- Hinged head of a wearable robot's forearm: it turns the pull of two actuators into elbow bend, 0 to 90°.
- Datum: elbow axis z, forearm along x.
- Fork of the upper arm: inner faces at z = ±31.3, root at x = −13.6 when the arm is straight. A 12 mm axle stands still in it.
- Actuators: 80 N each, on pins parallel to z at (40, 52.7, ±16.5). Each pin sits in a steel U bracket, its base 9 mm from the pin and held by one M3 screw. The bases lie in a plane through the elbow axis, at 45° to x.
- Forearm: two round bones, 22 mm across, start at x = 11, centred at y = −5, z = ±19, and can be solid up to x = 50.
- Worst moment into the bones: 10.6 N m, when the actuators stall in mid-travel.
- Indoor use, 50 a year.

Two strong joints matter here: the lever under the actuators and the connection to the bones. I sinter the block and lever as one piece in PA12.

The barrel has a 12.5 mm radius and is 60 mm wide. With two 1 mm bush flanges it has 0.6 mm of play in the fork. It is reamed through at 14 mm for the bushes.

The lever is 6 mm thick at the brackets and deepens toward the root. At 28 mm from the axis it measures 30 × 12 mm; the pins stand 9 mm off its face, so 160 N × 40.4 mm = 6.5 N m gives 9 MPa. I expect a little more nearer the root, where it is cut back for the bones. Beside each bracket the lever is an arm of 14 × 6 mm; with the elbow straight, 80 N × 13.7 mm = 1.1 N m gives 13 MPa there.

Two tapered tenons, 15 to 11 mm across and 26 mm long, go into the bones. Bored for their screws, they have a modulus of 658 mm³ together, so 10.6 N m gives 16 MPa even without help from the end faces. Epoxy beds them, and an M4 screw draws each home. The screws go in through the barrel before the bushes and axle close the way.

The part in CadQuery (millimetres):

```python
"""Elbow block."""

import math
import cadquery as cq

PLAY = 0.6  # between the lever and the bones
FREE = 0.4  # a printed hole over its screw
LEAD = 0.5  # lead-in chamfer
WASHER_ROOM = 9.6  # the counterbore for an M4 washer
ELBOW_AXLE = (12, 8, 70, 16)
ELBOW_BUSH = (14, ELBOW_AXLE[0], 9, 20, 1)
MUSCLE_Z = 16.5
BLOCK_R, BLOCK_HALF, BLOCK_END, BLOCK_LOW = 12.5, 30, 11, -16
LEVER_ANGLE, LEVER_EYE, LEVER_END, LEVER_THICK = 45, 65.5, 72, 6
TENONS = [(-4, 18.5), (-6, -18.3)]
TENON = (15, 11)
TENON_LONG = 26
TENON_SCREW_SEAT = 9.6
RADIUS_BONE = [(11, -5, 19, 11), (40, -0.5, 16.5, 11), (70, 6.5, 14, 10.8), (100, 14, 11.5, 10.3), (135, 16.5, 9, 10), (170, 15.5, 7.5, 9.2), (204, 13.2, 7.6, 7.6)]  # x, y, z, radius
ULNA_BONE = [(11, -5, -19, 11), (40, -8, -17.5, 10.5), (70, -11, -15.5, 10.3), (100, -13, -14, 10.3), (135, -14, -13, 10.3), (170, -14, -11.5, 9.5), (204, -13.2, -7.6, 7.6)]


def polar(r, angle, centre=(0, 0)):
    return centre[0] + r * math.cos(math.radians(angle)), centre[1] + r * math.sin(math.radians(angle))


def bearing(a, b):
    return math.degrees(math.atan2(b[1] - a[1], b[0] - a[0]))


TENON_FLOOR = BLOCK_END + TENON_LONG


def web(a, ra, b, rb):
    """An outline on XZ: two circles and what lies between their tangents."""
    along, spread = bearing(a, b), math.degrees(math.acos((ra - rb) / math.dist(a, b)))
    start = polar(ra, along - spread, a)
    return (
        cq.Workplane("XZ")
        .moveTo(*start)
        .lineTo(*polar(rb, along - spread, b))
        .threePointArc(polar(rb, along, b), polar(rb, along + spread, b))
        .lineTo(*polar(ra, along + spread, a))
        .threePointArc(polar(ra, along + 180, a), start)
        .close()
    )


def bone(rows, wall=0):
    rings = [cq.Workplane("YZ", origin=(x, y, z)).circle(r - wall).val() for x, y, z, r in rows]
    return cq.Workplane(obj=cq.Solid.makeLoft(rings))


# the block; its two edges at y = -16 are rounded, to run on into the bones
back = -BLOCK_R + 1
head = (
    cq.Workplane("XY")
    .moveTo(back, BLOCK_LOW)
    .lineTo(BLOCK_END, BLOCK_LOW)
    .lineTo(BLOCK_END, math.sqrt(BLOCK_R**2 - BLOCK_END**2))
    .threePointArc((0, BLOCK_R), (back, -math.sqrt(BLOCK_R**2 - back**2)))
    .close()
    .extrude(BLOCK_HALF, both=True)
    .edges("|X and <Y")
    .fillet(8)
)

# the lever, drawn with its upper face along x, then turned
plan = (
    cq.Workplane("XZ")
    .polyline([(0, -15), (30, -15), (58, -MUSCLE_Z), (58, MUSCLE_Z), (30, 15), (0, 15)])
    .close()
    .extrude(15, both=True)
)
for s in (1, -1):
    plan = plan.union(
        web((LEVER_EYE, s * MUSCLE_Z), LEVER_END - LEVER_EYE - 0.2, (34, s * 7), 8).extrude(15, both=True)
    )
eyes = (
    cq.Workplane("XZ")
    .pushPoints([(LEVER_EYE, MUSCLE_Z), (LEVER_EYE, -MUSCLE_Z)])
    .circle((3 + FREE) / 2)
    .extrude(LEVER_THICK + 1)
)
lever = (
    cq.Workplane("XY")
    .polyline([(0, 0), (LEVER_END - 1, 0), (LEVER_END, -1), (LEVER_END - 1, -LEVER_THICK), (58, -LEVER_THICK), (44, -10), (28, -12), (16, -16), (4, -12)])
    .close()
    .extrude(MUSCLE_Z + 8, both=True)
    .intersect(plan)
    .cut(eyes)
    .rotate((0, 0, 0), (0, 0, 1), LEVER_ANGLE)
)
for rows in (RADIUS_BONE, ULNA_BONE):
    lever = lever.cut(bone(rows, -PLAY))
x, y, z, r = ULNA_BONE[0]
lever = lever.cut(cq.Workplane("YZ", origin=(x, y, z)).circle(r + 0.8).extrude(25))  # to slide over the ulna's head
head = head.union(lever)

for y, z in TENONS:
    tenon = cq.Solid.makeCone(
        TENON[0] / 2, TENON[1] / 2, TENON_LONG, pnt=cq.Vector(BLOCK_END, y, z), dir=cq.Vector(1, 0, 0)
    )
    seat = cq.Workplane("YZ", origin=(TENON_SCREW_SEAT, y, z))
    head = (
        head.union(cq.Workplane(obj=tenon))
        .cut(seat.circle((4 + FREE) / 2).extrude(TENON_FLOOR - TENON_SCREW_SEAT))
        .cut(seat.circle(WASHER_ROOM / 2).extrude(-2 * BLOCK_R))
    )

head = (
    head.cut(cq.Workplane("XY").circle(ELBOW_BUSH[0] / 2).extrude(BLOCK_HALF, both=True))
    .faces("<Z or >Z")
    .edges(cq.selectors.RadiusNthSelector(0))
    .chamfer(LEAD)
)

result = head
```
